An equipment arch stands on a boat's plastic deck on two legs. Each leg is a single upright aluminium plate, 5 mm thick and 295 mm long at the bottom, and needs a foot to spread its load.

- Under the deck are four M8 threads per leg, 24 mm to each side of the plate's middle and 135 mm ahead of and behind its centre.
- Arch and equipment weigh 18 kg, with their centre 420 mm above the deck. The worst case is the boat lying on its side: 74 N m, half of it on each leg.
- People handle the arch; it stands in sun and spray.
- Make 40 a year.

The leg is welded on, so the foot is weldable 5052 plate, profile-cut, with its edges broken before the arch is coated.

It measures 72 × 325 mm. That leaves 15 mm beyond each end of the leg for the weld to run round, and 12 mm from bolt centre to side edge. The four 9 mm holes sit far enough from the upright for washer and socket.

On its side, each foot takes 37 N m. Tipping about its edge, 60 mm from the far bolts, it pulls each of the two with about 310 N. That force bends the plate over 21.5 mm between bolt and upright. Counting a strip 43 mm wide per bolt, 6 mm of thickness gives about 26 MPa, low enough even for metal softened by welding. Corners are rounded to 8 mm.

The model, in build123d:

```python
"""Arch foot."""

from functools import cache
from build123d import *

CLEAR = {3: 3.4, 4: 4.5, 5: 5.5, 6: 6.6, 8: 9.0}
FOOT_T = 6
FOOT = (72, 325)
FOOT_SCREWS = [(x, y) for x in (-24, 24) for y in (-135, 135)]


def plate(size, thickness, corner, holes=()):
    """A flat piece with rounded corners; holes are (diameter, places)."""
    with BuildPart() as flat:
        with BuildSketch():
            RectangleRounded(*size, corner)
            for diameter, places in holes:
                with Locations(*places):
                    Circle(diameter / 2, mode=Mode.SUBTRACT)
        extrude(amount=thickness)
    return flat.part


@cache
def make_arch_foot():
    return plate(FOOT, FOOT_T, 8, [(CLEAR[8], FOOT_SCREWS)])


result = make_arch_foot()
```
